Eight pivots in a massage chair turn on shoulder screws: 12 mm shoulder, M10 thread 16 mm long. This piece gives such a screw its thread and its seat on a 5 mm steel plate, whose hole is cut to suit. The screw's shoulder must start 20 mm out from the plate's outer face, square to it, and a bush flange of 20 mm diameter runs close to that seat. At six of the eight places a flat steel tube, 20 mm thick, lies against the plate and can be bored to steady the piece. The worst pivot takes 4,000 N across the screw, 5 mm beyond the seat, slowly and in both directions. Indoor use; 12,000 a year.

The load acts 25 mm from the plate: 4,000 N x 25 mm = 100 N m. A plain 16 mm stud with an M10 hole has a section modulus of 341 mm³ and would see 293 MPa, too much for S235. So the body is 25 mm in diameter, which brings it down to 67 MPa. It stands with its shoulder on the plate, where the weld runs round it.

A 16 mm spigot, 5 mm long and chamfered, drops into the plate and locates the piece for welding. The body is 20 mm long, so its end comes flush with the flat tube, which props it there. Only the tube's outer wall is bored to fit the body. The wall next to the plate needs a 32 mm hole, or the tube would sit on the weld: 25 mm and a 3 mm fillet on each side make 31 mm. Both holes are asked of the tube's designer: 25 mm, a close fit, in the outer wall, and 32 mm in the wall next to the plate, which leaves 4 mm on each side of the 40 mm wide tube. The end face is wider than the 20 mm bush flange.

It is turned from bar. The seat is faced in a second set-up, and the M10 thread, which runs right through, is cut after welding so that heat and spatter can't spoil it.

The model, in CadQuery:

```python
"""Pivot boss."""

import cadquery as cq

PIVOT_THREAD = 10
BOSS_D = 25
BOSS_L = 20
SPIGOT_D = 16
PLATE_T = 5

result = (
    cq.Workplane("XY")
    .circle(BOSS_D / 2)
    .extrude(BOSS_L)
    .faces("<Z")
    .workplane(origin=(0, 0, 0))
    .circle(SPIGOT_D / 2)
    .extrude(PLATE_T)
    .faces("<Z")
    .edges()
    .chamfer(0.5)
    .faces(">Z")
    .workplane(origin=(0, 0, BOSS_L))
    .hole(PIVOT_THREAD)
)
```
